Amber running lights on both shoulders of a pool robot shine through this part, which also houses them; the same piece should serve left and right, 60,000 a year. It comes up from inside the hull through a round-ended opening of 48.4 × 13.4 mm. The opening's lower end is a flat ledge of the hull, facing down and about 2 mm wide all round. Taking a level 1.5 mm below this ledge as zero, the outer skin slopes along the opening's length from 11 mm to 19 mm. Inside goes a circuit board, 44 × 9 × 1.2 mm with its corners rounded to 4.4 mm, which must lie parallel to that slope at 8.5° and is then potted from below. Water presses with 0.3 bar, and sun and knocks reach the outside.

Clear, tough and mouldable means polycarbonate, in a polished cavity. The grade must be UV-stabilised, since plain polycarbonate yellows and turns brittle in the sun. The window is a cup, open below, with a 1.5 mm wall. The resin fills it up to the board, and the space above stays free for the lights. For this a bead of non-sag resin must first close the gap of 0.2 to 0.6 mm round the board, since thin resin can run through it onto the lights. The wall spans 10 mm there, and 0.3 bar bends it to only about 1 MPa.

Its body is 48 × 13 mm, 0.2 mm clear of the opening on each side. The top follows the hull's slope and stands 2 mm proud, with a 3 mm round that lets obstacles slide off.

A flange 1.5 mm thick, 52 × 17 mm, lies under the hull's ledge and is bonded there. A knock from above is held by the bond.

Two small posts, one at each end, hang inside and stop the board at its 8.5° tilt, so it needs no jig while the resin is poured. The cup is symmetrical across its width, so one mould serves both sides. The gate goes on the hidden flange.

The part in build123d (millimetres):

```python
"""Lamp window."""

import math
from build123d import *

DRAFT = 1
NOSE_Y = -63
LAMP_X, LAMP_Y, LAMP_L, LAMP_W, LAMP_Z = 75, 4, 48, 13, 168
LAMP_BOARD_Z = 10.5
LAMP_TILT = 8.5
LAMP_BOARD = (44, 9, 1.2)
LAMP_SEAT = Location((0, 0, LAMP_BOARD_Z), (LAMP_TILT, 0, 0))


def oblong(length, width, r=0.0, x=0.0, y=0.0):
    return [(x + a * length / 2, y + b * width / 2, r) for a, b in ((1, -1), (1, 1), (-1, 1), (-1, -1))]


def shrunk(points, inset, least=0.3):
    """A counter-clockwise outline (x, y, corner radius) with its sides moved in by one size, or by one for each side; no round corner gets tighter than least."""
    out, count = [], len(points)
    inset = inset if isinstance(inset, list) else [inset] * count
    for k, p in enumerate(points):
        here = Vector(*p[:2])
        a, b = (here - Vector(*points[k - 1][:2])).normalized(), (Vector(*points[(k + 1) % count][:2]) - here).normalized()
        turn = a.cross(b).Z
        spot = here + (b * inset[k - 1] - a * inset[k]) / turn
        r = p[2] if len(p) > 2 else 0
        out.append((spot.X, spot.Y, r and max(r - math.copysign(1, turn) * (inset[k - 1] + inset[k]) / 2, least)))
    return out


def outline(points, z=0.0):
    """A closed wire at height z through corners (x, y, radius)."""
    corners, edges = [], []
    for k, p in enumerate(points):
        here = Vector(p[0], p[1], z)
        a, b = ((Vector(q[0], q[1], z) - here).normalized() for q in (points[k - 1], points[(k + 1) % len(points)]))
        r, half = p[2] if len(p) > 2 else 0, math.acos(a.dot(b)) / 2
        corners.append((here + a * (r / math.tan(half)), here + (a + b).normalized() * (r / math.sin(half) - r), here + b * (r / math.tan(half)), r))
    for (a, mid, b, r), after in zip(corners, corners[1:] + corners[:1]):
        if r:
            edges.append(Edge.make_three_point_arc(a, mid, b))
        edges.append(Edge.make_line(b, after[0]))
    return Wire(edges)


def stack(*rings):
    """A solid with straight sides through outlines, each given as (corners, z)."""
    return Solid.make_loft([outline(*ring) for ring in rings], ruled=True)


def taper(points, z0, z1, draft=DRAFT, inset=0.0):
    """A prism from the outline at z0 that narrows toward z1."""
    if not draft:
        return Solid.extrude(Face(outline(shrunk(points, inset), z0)), (0, 0, z1 - z0))
    return stack((shrunk(points, inset), z0), (shrunk(points, inset + abs(z1 - z0) * math.tan(math.radians(draft))), z1))


def block(x0, x1, y0, y1, z0, z1):
    return Solid.make_box(abs(x1 - x0), abs(y1 - y0), abs(z1 - z0), Plane((min(x0, x1), min(y0, y1), min(z0, z1))))


def slab(curve, corners, x0, x1):
    """A side view (y, z), a smooth curve closed by straight lines through corners, drawn out from x0 to x1."""
    curve, corners = [[Vector(x0, *p) for p in points] for points in (curve, corners)]
    path = [curve[-1], *corners, curve[0]]
    return Solid.extrude(Face(Wire([Edge.make_spline(curve), *(Edge.make_line(p, q) for p, q in zip(path, path[1:]))])), (x1 - x0, 0, 0))


def height(x, y):
    """The top of the shell: a falling nose and tail, a crown across, a hollow beside the lamps, a hump over each front wheel and a ridge along each flank."""
    bell = lambda v: math.exp(-v * v)
    spine = 191 - 33 * math.exp(-(y - NOSE_Y) / 28) - 8.5 * (max(y - 110, 0) / 162) ** 2
    hump, ridge = 17 * bell((abs(x) - 180) / 44) * bell((y + 8) / 62), 11 * bell((abs(x) - 172 - 0.1 * y) / 32) * bell((y - 135) / 105)
    return spine - 10.5 * (x / 170) ** 2 - 3 * bell((abs(x) - 92) / 40) * bell((y + 15) / 45) + hump + ridge


def stadium(length, width, x, y, along="x"):
    return oblong(*((length, width) if along == "x" else (width, length)), width / 2 - 0.2, x, y)


def lamp_body(inset=0.0):
    ends = [(y - LAMP_Y, height(LAMP_X, y) + 2 - LAMP_Z - inset) for y in (-24, -10, 10, 32)]
    body = (taper(stadium(LAMP_L, LAMP_W, 0, 0, "y"), -inset, 30, DRAFT, inset) & slab(ends, [(ends[-1][0], -5), (ends[0][0], -5)], -10, 10)).solid()
    return body.fillet(3 - inset, max(body.faces(), key=lambda f: f.center().Z).edges())


with BuildPart() as window:
    add([lamp_body(), taper(stadium(LAMP_L + 4, LAMP_W + 4, 0, 0, "y"), 0, 1.5)])
    add(lamp_body(1.5), mode=Mode.SUBTRACT)
    over_board = block(-10, 10, -30, 30, LAMP_BOARD[2], 20).moved(LAMP_SEAT)
    add([taper(oblong(3, 2.6, 0, 0, s * (LAMP_L / 2 - 2.6)), 0, 28, -DRAFT) & over_board & lamp_body(0.7) for s in (1, -1)])  # stops of the board

result = window.part
```
